A brass water manifold of about 3 kg stands on top of a painted aluminium housing, held by four M6 screws that pass down through it. Something must hold it off the housing at each screw.

Needed:
- a gap of 12 mm between the two flat faces;
- room for the M6 screw, which is tightened to about 8 kN;
- the screws stand 7 mm in from the housing's and the manifold's side edges, and the housing's edge has a 3 mm bevel;
- nothing may stick out past the side edges;
- splashes of water, weld spatter, and the shaking of a robot.

The housing and manifold belong to a welding gun, of which 200 are built a year, with four such pieces each. That makes 800 pieces a year, so each should take seconds.

The screw's preload is the real load; the manifold's weight is small beside it. A plain tube round each screw takes it in compression. It is turned from 6061 bar and parted off at 12 mm, and needs no second operation beyond facing and black anodising.

The bore is 6.6, clearance for M6. The outside is 13, the widest round size that stays inside the edge, with 0.5 to spare.

Chamfers bring the end faces down to 12 across, and the housing's bevel takes away a little more, so about 66 mm² still bear there: 8,000 / 66 = 120 MPa, about half of what 6061-T6 stands before it yields.

CAD program (build123d, mm):

```python
"""Manifold foot."""

from math import hypot, radians, tan
from build123d import *

COARSE = {3: 0.5, 4: 0.7, 5: 0.8, 6: 1, 8: 1.25, 10: 1.5, 12: 1.75}
LEAD_IN = 0.5
FOOT = (Align.CENTER, Align.CENTER, Align.MIN)


def pitch_of(h):
    return h.pitch or COARSE[h.d]


def drilled(h):
    """Diameter and depth of the drill that starts a hole."""
    if h.kind == "tap":
        return round((h.d - pitch_of(h)) * 10 + 0.01) / 10, h.depth + 2 * pitch_of(h) * (not h.through)
    if h.kind == "ream":
        return round(h.d - 0.2, 1), h.depth + 1.5 * (not h.through)
    return h.d, h.depth


def cut_holes(table):
    """Cuts a table of holes into the part that is being built."""
    for h in table:
        d, depth = drilled(h)
        with Locations(*[Plane(p, z_dir=h.way) for p in h.at]):
            Cylinder(h.d / 2, h.depth, align=FOOT, mode=Mode.SUBTRACT)
            if h.cbore:
                Cylinder(h.cbore[0] / 2, h.cbore[1], align=FOOT, mode=Mode.SUBTRACT)
            if h.kind in ("ream", "bore") and h.lead_in:
                Cone(h.d / 2 + LEAD_IN, h.d / 2 - LEAD_IN, 2 * LEAD_IN, align=FOOT, mode=Mode.SUBTRACT)
            if h.kind in ("drill", "ream", "tap") and not h.through:
                Cylinder(d / 2, depth, align=FOOT, mode=Mode.SUBTRACT)
                with Locations((0, 0, depth)):
                    Cone(d / 2, 0, d / 2 / tan(radians(h.point / 2)), align=FOOT, mode=Mode.SUBTRACT)


def outline(corners):
    """A face through corners (x, y) or (x, y, radius)."""
    points = [Vector(*c[:2]) for c in corners]
    ends = []
    for k, (p, c) in enumerate(zip(points, corners)):
        back, on = (points[k - 1] - p).normalized(), (points[(k + 1) % len(points)] - p).normalized()
        run = c[2] / tan(radians(back.get_angle(on) / 2)) if len(c) > 2 else 0
        ends.append((p + back * run, p + on * run, -back))
    with BuildSketch() as face:
        with BuildLine():
            for k, (start, end, way) in enumerate(ends):
                Line(ends[k - 1][1], start)
                if start != end:
                    TangentArc(start, end, tangent=way)
        make_face()
    flat = face.face()
    return flat if flat.normal_at().Z > 0 else -flat


def contour(steps):
    """Points (radius, z) of a turned face from steps (diameter, z) or (diameter, z, chamfer)."""
    points = []
    for k, (d, z, *c) in enumerate(steps):
        if not c:
            points.append((d / 2, z))
            continue
        for other in (steps[k - 1], steps[(k + 1) % len(steps)]):
            run = hypot((other[0] - d) / 2, other[1] - z)
            points.append((d / 2 + (other[0] - d) / 2 * c[0] / run, z + (other[1] - z) * c[0] / run))
    return points


def half_section(outside, inside=None):
    """The face that is revolved: outside and inside both run toward +z."""
    inside = inside or [(0, outside[0][1]), (0, outside[-1][1])]
    return Plane.XZ * outline(contour([*outside, *inside[::-1]]))


def tube(d, z0, z1, chamfer_size=LEAD_IN):
    return [(d, z0, chamfer_size), (d, z1, chamfer_size)] if chamfer_size else [(d, z0), (d, z1)]


def turned(outside, inside=None, holes=()):
    with BuildPart() as piece:
        revolve(half_section(outside, inside), Axis.Z)
        cut_holes(holes)
    return piece.part


TRANSFORMER_Z = 112
CASE_H = 128
MANIFOLD_Z = 188
FOOT_L = MANIFOLD_Z - TRANSFORMER_Z - CASE_H / 2
MANIFOLD_FOOT = tube(13, 0, FOOT_L), tube(6.6, 0, FOOT_L, 0)

result = turned(*MANIFOLD_FOOT)
```
